Behind the cups, the dispenser's cabinet needs a front that also stops the two tap handles. Measure heights from the counter and distances forward from the front face of the base's wall.

- Base wall: 406 mm wide, up to height 30; pilot holes for 4.2 mm screws 190 mm each side of centre at height 20.
- Upper flange: heights 229 to 247, leaning 10° forward, its face 23 mm forward at height 237; same screws, same spacing, at 237. From its top a plate runs forward over the panel, its underside at height 247.3.
- Handles: 108 mm each side of centre. Their feet must land at height 120 on a surface 3.8 mm forward that leans 10°. Guests push hard there.
- Drip tray: its back edge comes to rest 1.2 mm forward, at height 49.

The side panels stand 414 mm apart. The face is splashed with juice and wiped daily, and must conduct to earth through its screws. The yearly run is 3,000.

Juice, wiping and earthing call for metal that needs no paint, so this is 1.2 mm stainless 304. Two folds make the shape, and laser and brake do it without a press tool.

The tray and the handles want different surfaces. Up to height 61 the sheet is a vertical strip, flat on the base wall, and its 1.2 mm thickness puts the face just where the tray stops. Then it steps back 6.6 mm within 7 mm of height and leans forward at 10° up to the flange. Carried straight up from the strip, the leaning face would stand nearly 8 mm too far forward and end the handles' stroke early.

The two folds are less than 10 mm apart, so they need a narrow 6 mm die.

The panel is 413.4 mm wide, 0.3 mm clear of each side. Four 4.5 mm holes take the screws, two into the base and two into the flange.

The model, in CadQuery:

```python
"""Front panel. z is the height above the counter; forward is -y, and the front face of the base's wall is at y = -92."""

import math
import cadquery as cq

PANEL_T = 1.2
CLEAR_D = 4.5
HALF_WIDTH = 207
FRONT_LEAN = 10
BASE_Z = 8
BASE_FRONT = -92
KICK_Y = -86
KICK_Z = 68
PANEL_SCREW_X, LOW_SCREW_Z, TOP_SCREW_Z = 190, 20, 237
PLATE_Z = 247.3


def tan(degrees):
    return math.tan(math.radians(degrees))


def both(x, y):
    return [(-x, y), (x, y)]


def front_y(z):
    """Middle of the front panel's sheet."""
    return KICK_Y - (z - KICK_Z) * tan(FRONT_LEAN) if z >= KICK_Z else BASE_FRONT - PANEL_T / 2


def folded(middle, thickness, width):
    """A sheet folded along its middle line; the inside radius is one thickness."""
    leans = [math.atan2(y1 - y0, z1 - z0) for (y0, z0), (y1, z1) in zip(middle, middle[1:])]
    front, back = [], []
    for (y, z), before, after in zip(middle, leans[:1] + leans, leans + leans[-1:]):
        lean = (before + after) / 2
        reach = thickness / 2 / math.cos((after - before) / 2)
        dy, dz = reach * math.cos(lean), -reach * math.sin(lean)
        front.append((y - dy, z - dz))
        back.append((y + dy, z + dz))

    def edge_at(point):
        return cq.selectors.NearestToPointSelector((0, *point))

    # the lower fold bends towards the back, the upper one towards the front
    return (
        cq.Workplane("YZ")
        .polyline(front + back[::-1])
        .close()
        .extrude(width / 2, both=True)
        .edges("|X")
        .edges(edge_at(back[1]) + edge_at(front[2]))
        .fillet(thickness)
        .edges("|X")
        .edges(edge_at(front[1]) + edge_at(back[2]))
        .fillet(2 * thickness)
    )


panel = folded(
    [(front_y(z), z) for z in (BASE_Z + 2, KICK_Z - 7, KICK_Z, PLATE_Z - 1.5)],
    PANEL_T,
    2 * HALF_WIDTH - 0.6,
)

for z in (LOW_SCREW_Z, TOP_SCREW_Z):
    lean = FRONT_LEAN * (z > KICK_Z)
    holes = (
        cq.Workplane("XZ", origin=(0, front_y(z), z))
        .transformed(rotate=(lean, 0, 0))
        .pushPoints(both(PANEL_SCREW_X, 0))
        .circle(CLEAR_D / 2)
        .extrude(PANEL_T, both=True)
    )
    panel = panel.cut(holes)

result = panel
```
